Between the circuit board and the display glass of a car instrument cluster we need a holder that places the glass, its light guide and its pins. Datum, mm: dial face z=0, midway between main hubs; x right, y up.

- Board: front z=-14, back -15.6; holes Ø3 at (±15,-44.5).
- Glass: 39x60, centred at (0,-16), z=-5.5 to -2.7. Five pins Ø0.6 at 2.54 pitch, centred at (0,-44.5), enter Ø0.9 board holes and are soldered behind.
- Light guide: 39 wide and y=-41.4 to 14 at its front, z=-6.0, less a 45° face that cuts the corner from y=10 there to y=14 at z=-10; its four outer sides draw in by 1° toward the back. Its back rises evenly in small steps from z=-10 at y=7 to -7.6 at y=-41. A leg from y=10 to 14 goes down to z=-11.8, over LEDs on the board.
- A 0.5 film lies between guide and glass.
- Foam presses on the front of glass and holder at z=-2.7.

Light that leaves the guide's back should return. Everything drops in from the front. 85 °C; 300,000 a year.

White polycarbonate answers two demands at once: it throws stray light back into the guide, and it stands 85 °C beside LEDs and soldered pins. The holder is one injection moulding with every pocket open to the front.

Its drafted pockets leave about 0.15 mm round the glass's back edge and the guide, inside outer walls of at least 1.5 mm. The front edge is level with the glass, so the foam seals on both.

The floor slopes with the edges of the guide's steps and backs them closely. It is hollow from behind, which keeps it 1.5 mm thick instead of a solid wedge that would sink. Under the leg the floor is open, so the LEDs reach the guide.

The five pins would be hard to aim blind. Each has a funnel, Ø1.8 at the top and Ø0.9 at the board, that leads it into its hole. Two Ø2.8 pegs in the Ø3 holes locate the holder on the same line as the pins, where position matters most.

The part in OpenSCAD (millimetres):

```openscad
// Display holder.

$fn = 96;

eps = 0.01;

RIB = 1.5;
PLAY = 0.2;
DRAFT = 1;
SIDES = [-1, 1];
DIAL_T = 0.5;
BOARD_Z = -14;
BOARD_T = 1.6;
BOARD_BACK = BOARD_Z - BOARD_T;
PEG_D = 2.8;
GLASS_W = 39;
GLASS_H = 60;
GLASS_T = 2.8;
GLASS_Y = -16;
PIN_ROW = 4.6;
GLASS_Y0 = GLASS_Y - GLASS_H / 2;
GLASS_Y1 = GLASS_Y + GLASS_H / 2;
// the housing's frame presses a foam gasket on glass and holder
FRAME_T = 1.2;
GASKET_T = 1.5;
GASKET_SQUEEZE = 0.5;
DIFFUSER_T = 0.5;
GLASS_TOP = -DIAL_T - FRAME_T - GASKET_T + GASKET_SQUEEZE;
GLASS_Z = GLASS_TOP - GLASS_T;
GUIDE_TOP = GLASS_Z - DIFFUSER_T;
GUIDE_T = 4;
PLAIN_L = 3;
STEP_L = 2;
STEP_H = 0.1;
PIN_Y = GLASS_Y0 + 1.5;
DISPLAY_PINS = [for (k = [-2:2]) [2.54 * k, PIN_Y]];
HOLDER_PEGS = [for (s = SIDES) [s * 15, PIN_Y]];
PIN_HOLE_D = 0.9;

function lean(height, angle = DRAFT) = abs(height) * tan(angle);

// A block, drawn from z0 to z1, narrowing by the draft angle.
module block(x0, x1, y0, y1, z0, z1, angle = DRAFT) {
    w = abs(x1 - x0);
    d = abs(y1 - y0);
    inset = 2 * lean(z1 - z0, angle);
    translate([(x0 + x1) / 2, (y0 + y1) / 2, z0])
        rotate([z1 < z0 ? 180 : 0, 0, 0])
            linear_extrude(height = abs(z1 - z0), scale = [(w - inset) / w, (d - inset) / d])
                square([w, d], center = true);
}

// A cone at each point, from radius r0 at z0 to r1 at z1.
module cones(points, r0, r1, z0, z1) {
    for (p = points)
        translate([p[0], p[1], z0])
            rotate([z1 < z0 ? 180 : 0, 0, 0])
                cylinder(h = abs(z1 - z0), r1 = r0, r2 = r1);
}

// A block with the outline of the display's glass, grown.
module display_block(grow, z0, z1) {
    block(-GLASS_W / 2 - grow, GLASS_W / 2 + grow, GLASS_Y0 - grow, GLASS_Y1 + grow, z0, z1);
}

GUIDE_Y0 = GLASS_Y0 + PIN_ROW;
LEG_Y = GLASS_Y1 - GUIDE_T;
GUIDE_BACK = GUIDE_TOP - GUIDE_T;
STEPS_Y = LEG_Y - PLAIN_L;

// All that lies more than depth under the edges of the light guide's steps,
// short of its leg, or reaching over into it.
module under_guide(depth, over = 0) {
    ends = [for (y = [LEG_Y - PLAY + over, GUIDE_Y0 - 1])
        [y, GUIDE_BACK + (STEPS_Y - STEP_L + STEP_H - y) * STEP_H / STEP_L - depth]];
    bottom = BOARD_Z - RIB;
    rotate([90, 0, 90])
        linear_extrude(height = 2 * GLASS_W, center = true)
            polygon([ends[0], ends[1], [ends[1][0], bottom], [ends[0][0], bottom]]);
}

// The pockets for glass, light guide and pins in the holder's front, and the hollow in its back
x = GLASS_W / 2 + PLAY;
ledge = GLASS_Z - PLAY;
y0 = GUIDE_Y0 - PLAY;
y1 = GLASS_Y1 + PLAY;

module glass_pocket() {
    translate([-GLASS_W, GLASS_Y - GLASS_H, ledge])
        cube([2 * GLASS_W, 2 * GLASS_H, GLASS_TOP - ledge + 1]);
}

module guide_pocket() {
    difference() {
        block(-GLASS_W, GLASS_W, y0, y1 + RIB, GLASS_TOP, BOARD_Z - eps);
        under_guide(0);
    }
}

module pin_pocket() {
    block(-GLASS_W, GLASS_W, GLASS_Y0 - PLAY - RIB, y0 - 1.2, GLASS_TOP, BOARD_Z + RIB);
}

// The three pockets share the drafted walls around the glass
module pockets() {
    intersection() {
        display_block(PLAY, GLASS_TOP + eps, BOARD_Z - RIB);
        union() {
            glass_pocket();
            guide_pocket();
            pin_pocket();
        }
    }
}

module funnels() {
    flare = eps * PIN_HOLE_D / 2 / RIB;
    cones(DISPLAY_PINS, PIN_HOLE_D / 2 - flare, PIN_HOLE_D + flare, BOARD_Z - eps, BOARD_Z + RIB + eps);
}

module hollow() {
    intersection() {
        block(-x, x, y0, y1, BOARD_Z - eps, GLASS_Z);
        under_guide(RIB, eps);
    }
}

PEG_END = BOARD_BACK - 1;

module pegs() {
    cones(HOLDER_PEGS, PEG_D / 2, PEG_D / 2 - lean(PEG_END - BOARD_Z), BOARD_Z + eps, PEG_END);
}

// A white tray, pegged to the board; its sloping floor backs the light guide, and funnels lead the display's pins into their holes
module holder() {
    difference() {
        display_block(PLAY + RIB + lean(GLASS_TOP - BOARD_Z), BOARD_Z, GLASS_TOP);
        pockets();
        funnels();
        hollow();
    }
    pegs();
}

holder();
```
